A small toy rover of up to 250 g runs on two of these, so 40,000 are needed a year. Children push them on and pull them off by hand.

Datum: the wheel's inner side and its axis.

- Axle: ends flush with the inner side in a cross-shaped peg of four spring fingers, 9.0 mm span, 2.0 mm arms, 2.8 mm long. Each finger grips when bent inward by 0.1 mm.
- Tyre: soft, 8 mm wide, 3 mm thick when fitted, 68 mm outside. It must not roll off in turns.
- Second use: turned round, the wheel plugs straight into a motor cube. The cube's face is 38 mm square; in its middle is a turning cross recess, 10.5 mm span, 6.1 mm arms, 3.7 mm deep, round a 5.5 mm boss. The wheel must turn clear of the cube.
- Torque: 45 mN·m at peak.
- Falls from a table, indoors.

Two ways of mounting shape this wheel. The flat side has a cross socket, 3 mm deep, that narrows from 9.2 to 8.8 mm span and so bends each finger of the peg by 0.1 mm. The other side is a dish with a 13.2 mm hub, which ends in a plug of 10.4 mm span, hollow for the cube's boss. The plug alone doesn't hold the wheel there: it is 0.1 mm narrower than the cube's recess and its bore 0.4 mm wider than the boss, so the wheel would slide off. The first 3 mm of the bore are therefore 7 mm wide, and a sleeve of nitrile rubber, 70 Shore A and 2.9 mm long, is glued in with cyanoacrylate. A lip at its outer end, 1 mm wide and 5.2 mm across, grips the 5.5 mm boss. The boss squeezes the lip from 0.9 to 0.75 mm, by a sixth; at a modulus of 5.5 MPa that gives 0.9 MPa on 17 mm², or about 16 N. With a friction of 0.3 the wheel holds with about 5 N, twice the rover's weight, and still comes off by hand. This hold is still to be measured.

When the wheel is plugged in that way, its rim reaches nearly 4 mm over the cube. The cube's corners sweep less than 53.8 mm, so the dish is 55.4 mm wide at its mouth.

The rim is 66 mm across and 10.2 mm wide. Its groove, 62 mm in diameter and 8 mm wide, gives the tyre flanges 2 mm high on both sides, and the tread still stands 1 mm above them.

A 3.8 mm web joins hub and rim; eight 6.6 mm holes take out about 1 g. The wheel is moulded in ABS, which stands falls. Two slides form the groove.

The part in FreeCAD (millimetres):

```python
"""Wheel."""

import FreeCAD as App
import Part
from FreeCAD import Vector
from math import cos, radians, sin, tan

DRAFT = 0.6  # degrees, the least on the long faces along the mould's pull; the socket has none
SLIP = 0.1  # clearance of the plug in the cube's recess
PLAY = 0.2  # clearance of the axle's peg in the socket's mouth, over its span
LEAD = 0.3  # lead-in chamfers
MARK = 0.15  # depth of the ejector marks and of the socket's lead-in
EDGE_BREAK = 0.4
RIM = 1
CROSS, CROSS_W = 9.2, 2.1
CROSS_DEPTH = 3
GRIP = 0.1
GRIP_RAMP = 1.5
GRIP_AT = 1.9
PLUG, PLUG_W, PLUG_L, PLUG_BORE, HUB_D, HUB_L = 10.5, 6.1, 3.6, 5.9, 13.2, 2.8
SLEEVE_D, SLEEVE_L = 7, 3  # seat in the plug's bore for the glued-in rubber sleeve that grips the cube's boss
TYRE_W = 8
RIM_D, RIM_BORE, RIM_W, WEB_T, WEB_FILLET = 66, 55.4, 10.2, 3.8, 0.8
SEAT_D = 62
SEAT_TAPER = 0.15
WEB_HOLES, WEB_HOLE_D, WEB_HOLE_R, WEB_HOLE_BREAK = 8, 6.6, 17.2, 0.2
EJECTOR_D, EJECTOR_R, INNER_EJECTOR_D, INNER_EJECTOR_R = 5.6, 22.7, 5, 10.5
SLOPE = tan(radians(DRAFT))


def cross(span, width, z):
    s, w = span / 2, width / 2
    points = [(s, -w), (s, w), (w, w), (w, s), (-w, s), (-w, w),
              (-s, w), (-s, -w), (-w, -w), (-w, -s), (w, -s), (w, -w)]
    return Part.makePolygon([Vector(x, y, z) for x, y in points + points[:1]])


def cross_peg(length, span, width, lead=LEAD):
    """A cross that stands on z = 0, with a lead-in at its tip."""
    sections = ((0, 0), (length - lead, (length - lead) * SLOPE), (length, lead))
    return Part.makeLoft([cross(span - 2 * less, width - 2 * less, z) for z, less in sections], True, True)


def output_plug(length):
    """The plug for the cube's turning recess, 0.1 narrower than the recess in span and arms."""
    return cross_peg(length, PLUG - SLIP, PLUG_W - SLIP)


def cross_socket():
    """The room of the kit's socket over z = 0, with the land that bends a peg's fingers."""
    land = CROSS - PLAY - 2 * GRIP
    side = [(CROSS / 2, MARK), (CROSS / 2, GRIP_RAMP), (land / 2, GRIP_AT), (land / 2, CROSS_DEPTH)]
    points = side + [(-x, z) for x, z in reversed(side)]
    outline = Part.makePolygon([Vector(x, -CROSS_W / 2, z) for x, z in points + points[:1]])
    arm = Part.Face(outline).extrude(Vector(0, CROSS_W, 0))
    lead_in = Part.makeLoft([cross(CROSS + 2 * MARK, CROSS_W + 2 * MARK, 0), cross(CROSS, CROSS_W, MARK)], True, True)
    return arm.fuse([arm.rotated(Vector(), Vector(0, 0, 1), 90), lead_in]).removeSplitter()


def circles(shape, z, least, most):
    """The circular edges at height z with a radius between least and most."""
    return [e for e in shape.Edges if isinstance(e.Curve, Part.Circle)
            and abs(e.Curve.Center.z - z) < 1e-5 and least < e.Curve.Radius < most]


def polar(radius, count, start=0, z=0):
    angles = [radians(start + i * 360 / count) for i in range(count)]
    return [Vector(radius * cos(a), radius * sin(a), z) for a in angles]


def make_wheel():
    """Its flat side is z = 0. The hub in the dish is a second way to plug it into a cube."""
    flange, floor = (RIM_W - TYRE_W) / 2, CROSS_DEPTH + RIM
    points = [(0, 0), (RIM_D / 2, 0), (RIM_D / 2, flange - SEAT_TAPER), (SEAT_D / 2, flange), (SEAT_D / 2, RIM_W - flange),
              (RIM_D / 2, RIM_W - flange + SEAT_TAPER), (RIM_D / 2, RIM_W), (RIM_BORE / 2, RIM_W),
              (RIM_BORE / 2 - 2 * SLOPE * RIM_W, WEB_T), (HUB_D / 2 + 2 * SLOPE * HUB_L, WEB_T),
              (HUB_D / 2, RIM_W - PLUG_L), (0, RIM_W - PLUG_L)]
    profile = Part.Face(Part.makePolygon([Vector(x, 0, z) for x, z in points + points[:1]]))
    wheel = profile.revolve(Vector(), Vector(0, 0, 1), 360)
    wheel = wheel.makeFillet(WEB_FILLET, circles(wheel, WEB_T, HUB_D, RIM_D))
    wheel = wheel.makeFillet(EDGE_BREAK, circles(wheel, WEB_T, 0, HUB_D))
    wheel = wheel.makeFillet(LEAD, circles(wheel, 0, HUB_D, RIM_D) + circles(wheel, RIM_W, HUB_D, RIM_D))

    wheel = wheel.fuse(output_plug(PLUG_L).translated(Vector(0, 0, RIM_W - PLUG_L)))
    bore_l = RIM_W - floor
    wheel = wheel.cut(Part.makeCone(PLUG_BORE / 2 - bore_l * SLOPE, PLUG_BORE / 2, bore_l, Vector(0, 0, floor)))
    wheel = wheel.cut(Part.makeCone(SLEEVE_D / 2 - SLEEVE_L * SLOPE, SLEEVE_D / 2, SLEEVE_L, Vector(0, 0, RIM_W - SLEEVE_L)))
    wheel = wheel.cut(cross_socket())

    wheel = wheel.cut([Part.makeCone(WEB_HOLE_D / 2 - 2 * SLOPE * WEB_T, WEB_HOLE_D / 2, WEB_T, place)
                       for place in polar(WEB_HOLE_R, WEB_HOLES)]).removeSplitter()
    wheel = wheel.makeFillet(WEB_HOLE_BREAK, circles(wheel, WEB_T, WEB_HOLE_D / 2 - 0.01, WEB_HOLE_D / 2 + 0.01))

    marks = [Part.makeCylinder(EJECTOR_D / 2, MARK, place)
             for place in polar(EJECTOR_R, WEB_HOLES, 180 / WEB_HOLES, WEB_T - MARK)]
    marks += [Part.makeCylinder(INNER_EJECTOR_D / 2, MARK, place)
              for place in polar(INNER_EJECTOR_R, 4, 45, WEB_T - MARK)]
    return wheel.cut(marks).removeSplitter()


result = make_wheel()
Part.show(result)
```
